- Job: seals the place where an electrode's sleeve passes through the wall of a buffer chamber. A leak here is also a path for stray current.
- Datum: the wall's inner face, on the hole's axis.
- Wall: 3 thick, plastic, with a drilled hole of 2.5.
- Sleeve: PTFE tube, 1.0 outside, straight through the hole. It ends 2 inside the chamber; outside, it begins to bend 0.8 beyond the wall.
- The chamber's floor lies 4 below the axis.
- Buffer stands about 70 mm above it, on the inner side: 0.7 kPa.
- Fitted by hand from inside the chamber. The laboratory must be able to push it out and refit it when the wire is changed.
- Salt buffer with detergent, 4 to 40 °C; 10,000 a year.

Because the wire has to be changeable, glue and potting are out. A soft plug can seal on the hole and on the sleeve at once, and still be pushed out.

The shank is 2.9 mm in a 2.5 mm hole, and the bore is 0.8 mm on a 1.0 mm sleeve, so silicone is squeezed at both surfaces. The pressure is under 1 kPa and pushes the plug outward, so this grip only has to keep it from slipping back into the chamber.

A head 5 mm across and 1.5 mm thick stops it at the inner face, clear of the floor and short of the sleeve's end. The shank is 3.5 mm long. Its last 0.6 mm tapers to 2.2 mm, to enter the hole, and most of that taper stands outside the wall, so nearly the full 3 mm seals.

It is compression moulded, parted under the head and away from the shank.

The model, in OpenSCAD:

```openscad
// Feed seal. A plug in the inner chamber's wall, with its head inside; the one at the feed closes round the sleeve.

$fn = 96;

WINDOW_X = 41.5;
CHANNEL_X = 44.5;
SEAL_D = 2.9;
SEAL_BORE = 0.8;
SEAL_HEAD_D = 5;
SEAL_HEAD_T = 1.5;
SEAL_L = CHANNEL_X - WINDOW_X + 0.5;  // its lead-in stands out of the wall

feed = true;

eps = 0.01;

module seal() {
    r = SEAL_D / 2;
    head = SEAL_HEAD_D / 2;
    difference() {
        rotate_extrude()
            polygon([
                [0, -SEAL_HEAD_T],
                [head - 0.5, -SEAL_HEAD_T],
                [head, 0.5 - SEAL_HEAD_T],
                [head, 0],
                [r, 0],
                [r, SEAL_L - 0.6],
                [r - 0.35, SEAL_L],
                [0, SEAL_L]
            ]);
        if (feed)
            translate([0, 0, -SEAL_HEAD_T - eps])
                cylinder(d = SEAL_BORE, h = SEAL_HEAD_T + SEAL_L + 2 * eps);
    }
}

seal();
```
